A multirotor's landing leg is a flat metal spring that needs a round outside and a foot.

Take the hub's round boss, 54 mm across, as the start.
- The spring is 10 mm thick. At the start it lies about 6 mm below the leg's centreline and curves onto it within 31 mm. It runs straight up to 58 mm, then along an upward arc of 265 mm radius for 74°. It is 30 mm deep where the arc starts, 18 halfway and 8 at its end.
- The floor touches 56° along the arc, 15.5 mm below the centreline.
- The load there is 2.4 kN, and must reach the spring.
- The leg flexes, so this piece may not bear on the hub.
- An end plug with a stem 18 mm across and 10 long closes the tip, beyond the spring.
- Water that gets in must run out.
- Eight are needed a year.

This is a cover that carries load at one place only. I print it in PA12 powder, because the curved hollow with inner ribs would otherwise need tooling, and eight a year don't pay for that.

The shell is 1.2 mm thick and tapers from 27 mm radius at the hub to 13 at the tip. It slides onto the spring along their common arc. Six ribs, 2 mm thick, are slotted for the spring with 0.2 mm all round for glue. Under the spring a 6 mm keel runs from 26° along the arc to the tip and takes the floor's load. The underside curves at about 280 mm radius, so a hard floor flattens only some 20 mm of it: 2,400 / (6 x 20) = 20 MPa on average and about 30 in the middle. Printed PA12 yields at about 45, so the keel holds.

The shell stops 1.5 mm short of the hub. A notch in the underside of each rib, wider than the keel, lets water run to two 4 mm holes at the foot. The tip is solid round an 18.7 mm socket for the plug.

CAD program (CadQuery, mm):

```python
"""Leg. Tapering shell that is threaded onto the bow, the leg's flat spring. Ribs hold it there, and a keel carries the foot's load up to the bow.

The origin is the centre of the hub boss's face; the leg runs toward -z, and its underside is toward -y."""

import math
import cadquery as cq

ARM_Z = 210  # the level underside of all arms
GLUE, RIB_GLUE = 0.35, 0.2  # bond lines of the end plug's socket, and of the ribs
HUB_ROWS = [  # y, inner x, outer x, bottom, top, corner radius; z from the arms' underside
    (0, -38, 60, -5, 65, 24), (38, -38, 53, -5, 65, 25), (74, -33, 37, -4, 61, 28), (104, -28, 28, -1.5, 54.5, 27.5)]
LEG_BEND, LEG_DIVE, LEG_STRAIGHT, LEG_STEP = 265, 56, 58, 13
LEG_RADII = (27, 25, 22.5, 20.5, 18.5, 16, 14, 13)
LEG_FOOT_Y, LEG_FOOT_Z = 350, 15.5  # lowest point of the centre line
LEG_WALL = 1.2
LEG_RIB = 2
LEG_KEEL = 6
LEG_GAP = 1.5
LEG_NOTCH, LEG_DRAIN, LEG_DRAIN_PITCH = 16, 4, 12  # water runs through a notch in each rib, and out of two holes beside the keel
LEG_WRAPS, WRAP_W, WRAP_H = (2, 3, 4, 6), 8, 0.6
LEG_CAP_D = 18
LEG_CAP_L = 10
BOW_T = 10
BOW_DEPTHS = (30, 18, 8)
BOW_KNEE = 80
BOW_RISE = 18


def sin(angle):
    return math.sin(math.radians(angle))


def cos(angle):
    return math.cos(math.radians(angle))


LEG_MOUTH_Y = LEG_FOOT_Y - LEG_BEND * sin(LEG_DIVE) - LEG_STRAIGHT * cos(LEG_DIVE)
LEG_MOUTH_Z = LEG_FOOT_Z + LEG_BEND * (1 - cos(LEG_DIVE)) + LEG_STRAIGHT * sin(LEG_DIVE)
LEG_SEAT = cq.Location((0, LEG_MOUTH_Y, LEG_MOUTH_Z - ARM_Z), (90 - LEG_DIVE, 0, 0))
LEG_CENTRE = (LEG_FOOT_Y, LEG_FOOT_Z + LEG_BEND - ARM_Z)  # y, z of the middle of a leg's arc, seen from the hub
BOW_Z = HUB_ROWS[0][3] - BOW_DEPTHS[0] / 2
KNEE_CENTRE = (LEG_MOUTH_Y - (BOW_Z + ARM_Z - LEG_MOUTH_Z) * cos(LEG_DIVE) / sin(LEG_DIVE) - BOW_KNEE * math.tan(math.radians(LEG_DIVE / 2)), BOW_Z - BOW_KNEE)


def bow_side(plane, play=0.0):
    """Half of the bow's outline, seen from the side: level under the hub, round the knee, straight, then tapering along the leg's arc."""
    def knee(angle, up):
        return KNEE_CENTRE[0] + (BOW_KNEE + up) * sin(angle), KNEE_CENTRE[1] + (BOW_KNEE + up) * cos(angle)

    def arc(angle, up):
        return LEG_CENTRE[0] - (LEG_BEND - up) * sin(angle), LEG_CENTRE[1] - (LEG_BEND - up) * cos(angle)

    root, middle, tip = (depth / 2 + play for depth in BOW_DEPTHS)
    half_rise = (LEG_DIVE - BOW_RISE) / 2
    return (
        cq.Workplane(plane)
        .moveTo(0, BOW_Z + root)
        .lineTo(*knee(0, root))
        .threePointArc(knee(LEG_DIVE / 2, root), knee(LEG_DIVE, root))
        .lineTo(*arc(LEG_DIVE, root))
        .threePointArc(arc(half_rise, middle), arc(-BOW_RISE, tip))
        .threePointArc(arc(-BOW_RISE - math.degrees(tip / LEG_BEND), 0), arc(-BOW_RISE, -tip))
        .threePointArc(arc(half_rise, -middle), arc(LEG_DIVE, -root))
        .lineTo(*knee(LEG_DIVE, -root))
        .threePointArc(knee(LEG_DIVE / 2, -root), knee(0, -root))
        .lineTo(0, BOW_Z - root)
        .close()
    )


def leg_station(k):
    """Place k along the leg: 0 is its shoulder, 1 the start of the arc."""
    if not k:
        return cq.Location()
    turn = (k - 1) * LEG_STEP
    return cq.Location((0, LEG_BEND * (1 - cos(turn)), -LEG_STRAIGHT - LEG_BEND * sin(turn)), (turn, 0, 0))


stations = [cq.Plane(leg_station(k)) for k in range(len(LEG_RADII))]
foot = cq.Plane(leg_station(1 + LEG_DIVE / LEG_STEP) * cq.Location((0, 0, 0), (90, 0, 0)))


def leg_loft(inset=0):
    sections = [cq.Workplane(plane).circle(r - inset).val() for plane, r in zip(stations, LEG_RADII)]
    return cq.Workplane(obj=cq.Solid.makeLoft(sections))


leg = leg_loft()
for k in LEG_WRAPS:
    leg = leg.union(cq.Workplane(stations[k]).circle(LEG_RADII[k] + WRAP_H).extrude(WRAP_W / 2, both=True))

hollow = leg_loft(LEG_WALL)
for plane, r in zip(stations[1:-1], LEG_RADII[1:-1]):
    notch = cq.Workplane(plane).center(0, -r).circle(LEG_NOTCH / 2).extrude(LEG_RIB, both=True)
    rib = cq.Workplane(plane).circle(LEG_RADII[0]).extrude(LEG_RIB / 2, both=True).cut(notch)
    hollow = hollow.cut(rib)
hollow = hollow.cut(cq.Workplane(stations[-1]).circle(LEG_RADII[0]).extrude(LEG_CAP_L + 2, both=True))
keel = (
    cq.Workplane(stations[3])
    .placeSketch(
        cq.Sketch()
        .push([(0, -LEG_RADII[0] / 2)])
        .rect(LEG_KEEL, LEG_RADII[0])
        .reset()
        .vertices()
        .fillet(1)
    )
    .revolve(4 * LEG_STEP, (0, LEG_BEND, 0), (1, LEG_BEND, 0))
)
hollow = hollow.cut(keel)

bow_plane = cq.Plane(LEG_SEAT.inverse * cq.Location(cq.Plane.named("YZ")))
bow = bow_side(bow_plane, RIB_GLUE).extrude(BOW_T / 2 + RIB_GLUE, both=True)
gap = cq.Workplane("XY", origin=(0, 0, -LEG_GAP)).circle(2 * LEG_RADII[0]).extrude(2 * LEG_GAP)
socket = cq.Workplane(stations[-1]).circle(LEG_CAP_D / 2 + GLUE).extrude(LEG_CAP_L + 0.5, both=True)
drains = (
    cq.Workplane(foot)
    .pushPoints([(-LEG_DRAIN_PITCH / 2, 0), (LEG_DRAIN_PITCH / 2, 0)])
    .circle(LEG_DRAIN / 2)
    .extrude(LEG_RADII[0])
)

result = leg.cut(hollow).cut(bow).cut(gap).cut(socket).cut(drains)
```
